- Holds the 230 V mains rocker switch of a laboratory instrument in its front panel, sunk so that a passing hand doesn't knock it.
- Datum: the panel's outer face, at the middle of its opening. The opening is 31.3 wide and 38.3 mm high in 1.5 mm coated sheet. The panel ends 26.5 mm to the right of the middle.
- Switch: body 21.8 x 29.8 mm, flange 25 x 33 mm. Its own catches grip behind a 1.5 mm wall. The rocker rises 7.5 mm above the flange's seat.
- A finger presses the rocker straight in, 9 mm from its pivot, with 60 N mm / 9 mm = 6.7 N.
- It goes in from the front, without tools.
- The material round mains contacts must put itself out after a flame.
- Quantity: 400 a year.

To keep the rocker from being knocked, its seat lies 7 mm behind the panel and the rim stands 2 mm in front. That makes 9 mm of depth for a rocker 7.5 mm high.

A sunk well with snap arms is moulded in one piece, in self-extinguishing ABS V0. Walls are 1.5 mm with 1 degree of draft. The well's inside corners are R0.8, which still leaves 33.1 mm of flat floor for the 33 mm switch flange. The floor's cut-out is 22 x 30 mm, and its 1.5 mm suits the switch's catches.

Two arms, 8 mm wide, rise from the floor and catch 0.5 mm behind the panel on each side. They stop 0.2 mm short of the sheet, which leaves room for its coat. Two slides form them in the mould.

The 42 x 49 mm flange is hollow behind and bears on a narrow land at its edge and beside the arms. The well clears the opening by under 0.2 mm a side, so without the hollow the R0.8 fillet at the flange's root would ride on the opening's edge.

CAD program (CadQuery, mm):

```python
"""Switch bezel. Sunk frame of the mains rocker; two arms rise from its floor and snap behind the front.
The flange's back is hollow, so that the fillet at its root clears the cut-out."""

import cadquery as cq

SHEET = 1.5
FRAME_T = 2
BEZEL = (42, 49)
BEZEL_WELL = (28, 35)
BEZEL_WALL = 1.5
BEZEL_DEEP = 7
BEZEL_R, BEZEL_LAND = 0.8, 1.5  # inside corners; the flange bears on a land round its hollow back
SWITCH_CUT, BARB, ARM_W, ARM_T, ARM_TAPER, ARM_WINDOW = (22, 30), 0.5, 8, 0.9, 0.3, 10.4  # snap arms


def bezel_well(wall=0, radius=BEZEL_R):
    """The well's room, or with a wall round it; all but its top edges are rounded."""
    well = (
        cq.Workplane("XY", origin=(0, 0, FRAME_T))
        .rect(*(v + 2 * wall for v in BEZEL_WELL))
        .extrude(-FRAME_T - BEZEL_DEEP - wall, taper=1)
    )
    if radius:
        well = well.edges("not >Z").fillet(radius + wall)
    return well


w, hollow = BEZEL_WELL[0] + 2 * BEZEL_WALL, FRAME_T - BEZEL_WALL
inside, back, crest, tip = BEZEL_WELL[0] / 2 - 2 * BEZEL_R, BEZEL_WELL[0] / 2 + ARM_T, w / 2 + 0.15 + BARB, -SHEET - 0.2

outline = cq.Sketch().rect(*BEZEL).vertices().fillet(5).reset()
recess = cq.Sketch().rect(*(v - 2 * BEZEL_LAND for v in BEZEL)).vertices().fillet(5 - BEZEL_LAND).reset()
root = cq.selectors.BoxSelector(
    (-BEZEL_WELL[0] / 2 - 2, -BEZEL_WELL[1] / 2 - 2, hollow - 0.1),
    (BEZEL_WELL[0] / 2 + 2, BEZEL_WELL[1] / 2 + 2, hollow + 0.1),
)

arms = (
    cq.Workplane("XZ")
    .polyline([
        (inside, -BEZEL_DEEP),
        (back + ARM_TAPER, -BEZEL_DEEP),
        (back, tip - 2.2),
        (crest, tip - 0.4),
        (crest, tip),
        (inside, tip),
    ])
    .close()
    .extrude(ARM_W / 2, both=True)
    .mirror("YZ", union=True)
)

bezel = (
    cq.Workplane("XY")
    .placeSketch(outline)
    .extrude(FRAME_T, taper=1)
    .faces(">Z")
    .edges()
    .chamfer(0.8)
    .cut(cq.Workplane("XY").placeSketch(recess).extrude(hollow, taper=60))
    .union(bezel_well(BEZEL_WALL))
    .edges(root)
    .fillet(BEZEL_R)
    .union(cq.Workplane("XY").box(BEZEL[0] - BEZEL_LAND, ARM_WINDOW, hollow, centered=(True, True, False)))
    .cut(
        cq.Workplane("XY", origin=(0, 0, -BEZEL_DEEP))
        .box(2 * w, ARM_WINDOW, BEZEL_DEEP, centered=(True, True, False))
    )
    .union(arms)
    .cut(bezel_well())
    .cut(cq.Workplane("XY").box(*SWITCH_CUT, 30))
)

result = bezel
```
